- Last wheel of a micro servo's gear train; it turns the output shaft. Datum: its axis, with z=0 at its underside.
- Shaft: brass, knurled seat 3.6 mm over the crests from z 0 to 2.5, then a 4.95 mm shoulder. The joint must hold 0.24 N·m.
- Driving pinion: 9 teeth, module 0.25, 20°, shift +0.5, tip 2.96 mm, at 5.75 mm centres, z −0.4 to 2.6. It makes 37 turns to 9 of the output and pushes with 53 N at stall.
- Above: a fixed plastic thrust ring, 5 to 7 mm across, at z 2.7; the faces may touch.
- Below: a faster gear's end, 3.2 mm across, at z −0.2; it can touch only the shaft's end.
- Round it: a bore of at least 9.9 mm.
- Greased, 83 rpm, indoors. Yearly need: 200,000.

The pinion fixes 37 teeth of module 0.25. With a shift of −0.5 the tip circle is 9.5 mm, 0.2 mm clear of the bore round it. The face is 2.5 mm, the full length of the shaft's seat.

At 53 N the mesh sees 85 MPa before tooth form, and the bore has to flatten a brass knurl without giving way itself. Both ask for hardened steel, 42CrMo4. Metal injection moulding forms the teeth and the bore together; the bore is then reamed to 3.5 mm, 0.1 mm under the crests.

The upper face runs against plastic, so it stays flat and the coring is on the underside. That leaves a 1.5 mm web between a 0.6 mm rim under the teeth and a 5.3 mm hub. The hub keeps its full height, so it grips the knurl over nearly the whole seat. A countersink at the top of the bore clears the corner under the shaft's shoulder.

CAD program (CadQuery, mm):

```python
"""Output gear."""

import math
import cadquery as cq

BREAK = 0.1
PRESSURE_ANGLE, DEDENDUM, ROOT_FILLET, BACKLASH = 20.0, 1.25, 0.3, 0.035  # dedendum and fillet in modules
MODULE, TEETH, SHIFT, TIP_D, LENGTH = 0.25, 37, -0.5, 9.5, 2.5
HUB_WALL = 0.9
RIM_WALL = 0.6
WEB = 0.6
GEAR_BORE = 3.5

root_d = MODULE * (TEETH + 2 * SHIFT - 2 * DEDENDUM)
hub_d = GEAR_BORE + 2 * HUB_WALL


def flank(r, side):
    """The point at radius r on one flank of the tooth gap that lies on +x."""
    alpha, pitch_r = math.radians(PRESSURE_ANGLE), MODULE * TEETH / 2
    gap = MODULE * (math.pi / 2 - 2 * SHIFT * math.tan(alpha)) + BACKLASH
    angle = math.acos(min(pitch_r * math.cos(alpha) / r, 1))
    half = gap / 2 / pitch_r + (math.tan(angle) - angle) - (math.tan(alpha) - alpha)
    return r * math.cos(half), side * r * math.sin(half)


def tooth_gaps():
    """The gaps of an involute gear that has a tooth on +x."""
    root_r, out_r = root_d / 2, TIP_D / 2 + BACKLASH
    start_r = max(root_r + MODULE / 2, MODULE * TEETH / 2 * math.cos(math.radians(PRESSURE_ANGLE)))
    mid_r = (start_r + out_r) / 2
    gap = (
        cq.Workplane("XY")
        .moveTo(*flank(root_r, -1))
        .lineTo(*flank(start_r, -1))
        .threePointArc(flank(mid_r, -1), flank(out_r, -1))
        .threePointArc((out_r, 0), flank(out_r, 1))
        .threePointArc(flank(mid_r, 1), flank(start_r, 1))
        .lineTo(*flank(root_r, 1))
        .threePointArc((root_r, 0), flank(root_r, -1))
        .close()
        .extrude(LENGTH)
        .edges("|Z")
        .edges("<X")
        .fillet(ROOT_FILLET * MODULE)
        .val()
    )
    return (
        cq.Workplane("XY")
        .polarArray(0, 180 / TEETH, 360, TEETH)
        .eachpoint(lambda loc: gap.moved(loc))
    )


# A wheel with hub, web and rim, cored from below
core = (
    cq.Workplane("XY")
    .circle(root_d / 2 - RIM_WALL)
    .circle(hub_d / 2)
    .extrude((1 - WEB) * LENGTH)
)

result = (
    cq.Workplane("XY")
    .circle(TIP_D / 2)
    .extrude(LENGTH)
    .cut(tooth_gaps())
    .cut(core)
    .faces(">Z")
    .workplane(origin=(0, 0, LENGTH))
    .cskHole(GEAR_BORE, GEAR_BORE + 2 * BREAK, 90)
)
```
